- Carries one half of a robot's front bumper on a hinge, with the switch that senses a touch. Two a year.
- Datum: hinge axis at mid-width; x forward, y left, z up, mm.
- Bracket: ears 2.5 thick, from x −6.5 to 6.5, with inner faces at y ±20, M4 hinge bolt; floor at z −21, ending at x 29, where it is 31 wide.
- Strip: 316 × 56 × 3, on the front. Four 3 mm wood screws at y ±43, 5 and 19 below its upper edge.
- Motion: 8° from rest to a hard stop. The lower edge leads at rest; the strip is upright at the stop.
- Spring: 7 across, 15 long, standing on the floor at x 21, y −9.5.
- Switch: 20 × 10 × 6.4, holes 9.5 apart. A fixed screw at x 21, y 6 holds its plunger down at rest; the underside of its 16 mm head is at z 4.6.
- Load: 410 N spread along the strip's lower edge, 53 below the hinge at the stop.
- Dry outdoor use.

One piece must combine a hinge, two stops, a spring seat and a switch pocket. For two a year I print it in PETG, upside down, so that the layers run along the lugs and the body.

The body is 94 mm wide, a ladder with open bays for the switch and screwdriver. Its front face leans 8°, so the strip stands upright at the end of its swing.

Two 6 mm lugs fit inside the ears with 0.3 mm to spare. Heels behind the hinge rest on the bracket's floor and set the rest position. The underside meets the floor's front edge at 8°. There, 410 N at 53 mm is balanced by about 680 N at 32 mm, so the hinge carries about 750 N. Shared equally by two lugs on a 4 mm bolt, that would be 16 MPa. But left of the spring's block the front rail overlaps the floor's edge by only 0.04 mm, so the block takes nearly all of the 680 N, about 9 mm right of centre. The right lug then carries about 540 N, or 22 MPa, which PETG bears.

The back rail can't carry the left lug alone. The lug would stand in the middle of a 42 mm bay, and the rail is 2.2 mm thick. Half of the 410 N would bend it with about 1100 N mm: 55 MPa at its full height and 85 MPa at the lead notch, where 16 mm of height is left. PETG breaks at about 50 MPa. So a rung from y 16 to 24, as high as the body, joins both rails and leaves spans of 19 and 15 mm. It starts 0.5 mm outside the bracket's floor, so that the spring's block stays the stop, and two 5 mm holes let the screwdriver through. The front rail is the stiffer and takes about 170 N of that half. Some 115 N of this bends its 15 mm span with about 860 N mm: 27 MPa. The same push bends the back rail to about 10 MPa, even at the notch.

The body also needs room at the ears. At 8° a plain lower back edge would clear them by 0.08 mm, and the hinge hole alone has 0.2 mm of play a side, so it could strike them before the stop. So the back is cut 1 mm deep, from the underside to 5 mm above it, between y 19 and 24 on both sides. That leaves 0.8 mm.

The spring's pocket is 8.4 mm wide and lengthened forward, because the spring leans as the holder swings. A notch at the back lets the switch's leads out.

The model, in build123d:

```python
"""Bumper holder."""

import math
from functools import cache
from build123d import *

SIDES = (-1, 1)  # right, left
TUBE = 25
TUBE_LOW = 84
TUBE_TOP = TUBE_LOW + TUBE
HINGE_Z = 130
SWING = 8
BRACKET_X = (-37, -15, 29)
EAR_Y = 20
BRACKET_Z = TUBE_TOP - HINGE_Z
HOLDER_X, HOLDER_HALF, HOLDER_TOP, HOLDER_END = (9, 33), 47, 8, 8
HOLDER_LOW = BRACKET_X[2] * math.sin(math.radians(SWING)) + BRACKET_Z * math.cos(math.radians(SWING))  # meets the bracket at full swing
RUNG_Y = (16, 24)  # backs the left lug, clear of the bracket's floor
SWITCH_X, SWITCH_Z, SWITCH_T = 21.4, -3.5, 6.4
SPRING_AT = (21, -9.5)
SPRING_D = 7
SPRING_L = 15
SPRING_POCKET = SPRING_D + 1.4
STRIP_SCREWS = [(y, z) for y in (-43, 43) for z in (-5, -19)]  # from the middle of the strip's upper edge


def outline(corners, inset=0):
    """A face from anticlockwise corners (x, y) or (x, y, radius), moved in by inset."""
    points = [Vector(*c[:2]) for c in corners]
    edges, ends = [], []
    for k, c in enumerate(corners):
        a, b = (points[k] - points[k - 1]).normalized(), (points[(k + 1) % len(points)] - points[k]).normalized()
        turn = math.atan2(a.cross(b).Z, a.dot(b))
        left = Vector(-a.Y - b.Y, a.X + b.X).normalized()
        p = points[k] + left * inset / math.cos(turn / 2)
        r = c[2] - math.copysign(1, turn) * inset if len(c) > 2 and c[2] else 0
        run = r * abs(math.tan(turn / 2))
        ends.append((p - a * run, p + left * math.copysign(r, turn) * (1 / math.cos(turn / 2) - 1), p + b * run))
    for k, (start, mid, end) in enumerate(ends):
        if (start - ends[k - 1][2]).length > 1e-6:
            edges.append(Edge.make_line(ends[k - 1][2], start))
        if (end - start).length > 1e-6:
            edges.append(Edge.make_three_point_arc(start, mid, end))
    return Face(Wire(edges))


def oblong(x0, x1, y0, y1, r=0, inset=0):
    return outline([(x0, y0, r), (x1, y0, r), (x1, y1, r), (x0, y1, r)], inset)


def belt(circles):
    """The face inside a band laid anticlockwise round circles (x, y, radius)."""
    following = circles[1:] + circles[:1]
    normals = [math.atan2(b[1] - a[1], b[0] - a[0]) - math.acos((a[2] - b[2]) / math.dist(a[:2], b[:2])) for a, b in zip(circles, following)]

    def on(c, angle):
        return (c[0] + c[2] * math.cos(angle), c[1] + c[2] * math.sin(angle))

    edges = []
    for k, (a, b) in enumerate(zip(circles, following)):
        start, sweep = normals[k - 1], (normals[k] - normals[k - 1]) % math.tau
        edges += [Edge.make_three_point_arc(*(on(a, start + f * sweep) for f in (0, 0.5, 1))), Edge.make_line(on(a, normals[k]), on(b, normals[k]))]
    return Face(Wire(edges))


def block(x0, x1, y0, y1, z0, z1, r=0, mode=Mode.ADD):
    return extrude(Pos(0, 0, z0) * oblong(x0, x1, y0, y1, r), z1 - z0, dir=(0, 0, 1), mode=mode)


def pins(d, z0, z1, spots=((0, 0),), plane=Plane.XY, mode=Mode.ADD):
    """Cylinders along the plane's z."""
    with Locations(*[plane.location * Pos(x, y, (z0 + z1) / 2) for x, y in spots]):
        Cylinder(d / 2, abs(z1 - z0), mode=mode)


def holes(d, z0, z1, spots=((0, 0),), plane=Plane.XY):
    pins(d, z0, z1, spots, plane, Mode.SUBTRACT)


ALONG_Y = Plane.XZ
STRIP_PLANE = Plane((HOLDER_X[1], 0, HOLDER_TOP), x_dir=(0, 1, 0), z_dir=(math.cos(math.radians(SWING)), 0, math.sin(math.radians(SWING))))
SWITCH_SCREWS = [(SWITCH_X + side * 4.75, SWITCH_Z) for side in SIDES]
LEAD_NOTCH_TOP = SWITCH_Z - 4.5  # the switch's leads leave through the holder's back


@cache
def make_bumper_holder():
    """A ladder with the switch in its middle. Its heels rest on the bracket; its underside is the hard stop."""
    rear, front = HOLDER_X
    toe, inner, lug = front + (HOLDER_TOP - HOLDER_LOW) * math.tan(math.radians(SWING)), HOLDER_HALF - HOLDER_END, (EAR_Y - 6.3, EAR_Y - 0.3)
    with BuildPart() as holder:
        extrude(Plane.XZ * outline([(rear, HOLDER_LOW), (toe, HOLDER_LOW), (front, HOLDER_TOP), (rear, HOLDER_TOP)]), HOLDER_HALF, both=True)
        for y0, y1 in ((-inner, -16), (-SWITCH_T / 2, RUNG_Y[0]), (RUNG_Y[1], inner)):
            block(rear + 2.2, front - 1.4, y0, y1, HOLDER_LOW, HOLDER_TOP, mode=Mode.SUBTRACT)
        for side in SIDES:
            extrude(Pos(0, side * lug[0]) * (Plane.XZ * outline([(-8, -9), (rear, -9), (rear, HOLDER_TOP), (-8, HOLDER_TOP)])), lug[1] - lug[0], dir=(0, side, 0))
            extrude(Pos(0, side * lug[0]) * (Plane.XZ * outline([(-8, BRACKET_Z), (-4, BRACKET_Z), (1, -9), (-8, -9)])), 4, dir=(0, side, 0))
            block(rear, rear + 1, *sorted((side * 19, side * 24)), HOLDER_LOW, HOLDER_LOW + 5, mode=Mode.SUBTRACT)  # clears the bracket's ears at full swing
        holes(4.4, -30, 30, plane=ALONG_Y)
        holes(SPRING_POCKET, HOLDER_LOW, BRACKET_Z + SPRING_L, [SPRING_AT])
        extrude(Pos(*SPRING_AT, HOLDER_LOW) * belt([(x, 0, SPRING_POCKET / 2) for x in (0, 3)]), 8, dir=(0, 0, 1), mode=Mode.SUBTRACT)  # room for the spring's lean
        holes(1.9, SWITCH_T / 2, 12, SWITCH_SCREWS, ALONG_Y)
        holes(5, -HOLDER_HALF, -RUNG_Y[0], SWITCH_SCREWS, ALONG_Y)  # for the screwdriver, through the left end and the rung
        block(rear, rear + 3, -SWITCH_T / 2, SWITCH_T / 2, HOLDER_LOW, LEAD_NOTCH_TOP, mode=Mode.SUBTRACT)
        holes(2.4, -10.5, 0, STRIP_SCREWS, STRIP_PLANE)
    return holder.part


result = make_bumper_holder()
```
